Background: the chassis of a hospital robot, which is never taken apart, carries a tall upper body. This member closes the top of the chassis on one side, running front to back.

Measured from the member's middle:
- It fits between two steel uprights, 20 mm square, whose facing sides are 120 mm to the front and 120 mm to the back. Its top is level with theirs.
- Two steel cross members, also 20 mm square, butt against its inner side 30 mm ahead of the middle and 30 mm behind it.
- The upper body stands on those cross members. In the worst case each brings 300 N down into this part.
- A foam strip, 230 x 16 mm, is glued along its top and presses a plastic shell upward.
- Indoors, near floors that are mopped.
- 60 a year.

The part is a short beam with permanent joints to steel on three sides, so I use weldable S235 square tube. A 20 mm section matches the uprights and cross members: all faces meet flush, and the top gives the foam strip a seat.

The wall is 1.5 mm. With 300 N at each cross member, 90 mm from the nearer end, the bending moment is at most 300 x 90 = 27,000 N mm. The tube's section modulus is about 600 mm³, so the stress is 45 MPa, about a fifth of the yield strength.

The length is 240 mm, the full distance between the uprights, sawn square so that the ends need no fitting before welding. Everything that meets the rail is welded or glued, so its only hole is a vent: 3.3 mm through the lower wall, 20 mm from one end, where the bending is slight. The uprights close both ends, and without a vent, air heated by the welding blows out through the last of the seam and leaves pinholes, where the wash before coating gets in and stays. On the underside the foam strip doesn't cover the hole. A single hole this small hardly drains, so the chassis is dried in an oven, above 100 °C, before the powder goes on: any wash in the rail leaves through the vent as steam. It is powder coated together with the finished chassis, which also covers the welds.

The model, in CadQuery:

```python
"""Side rail."""

import cadquery as cq

TUBE, TUBE_R, STEEL_WALL = 20, 2.5, 1.5  # square tube
VENT_HOLE, VENT_INSET = 3.3, 20  # the inset is from the tube's end
CROSS_Y = 130
BAY_Y = CROSS_Y - TUBE / 2
SIDE_RAIL_L = 2 * BAY_Y


def tube(length, wall, vents=()):
    """Square tube along x about the origin, with holes (x, d) for vents in its lower wall."""
    bore = TUBE - 2 * wall
    inside = cq.Workplane("XY").box(length, bore, bore).edges("|X").fillet(TUBE_R - wall)
    part = cq.Workplane("XY").box(length, TUBE, TUBE).edges("|X").fillet(TUBE_R).cut(inside)
    for x, d in vents:
        part = part.cut(cq.Workplane("XY", origin=(x, 0, -TUBE / 2)).circle(d / 2).extrude(TUBE / 4, both=True))
    return part


result = tube(SIDE_RAIL_L, STEEL_WALL, [(SIDE_RAIL_L / 2 - VENT_INSET, VENT_HOLE)])  # vented for welding
```
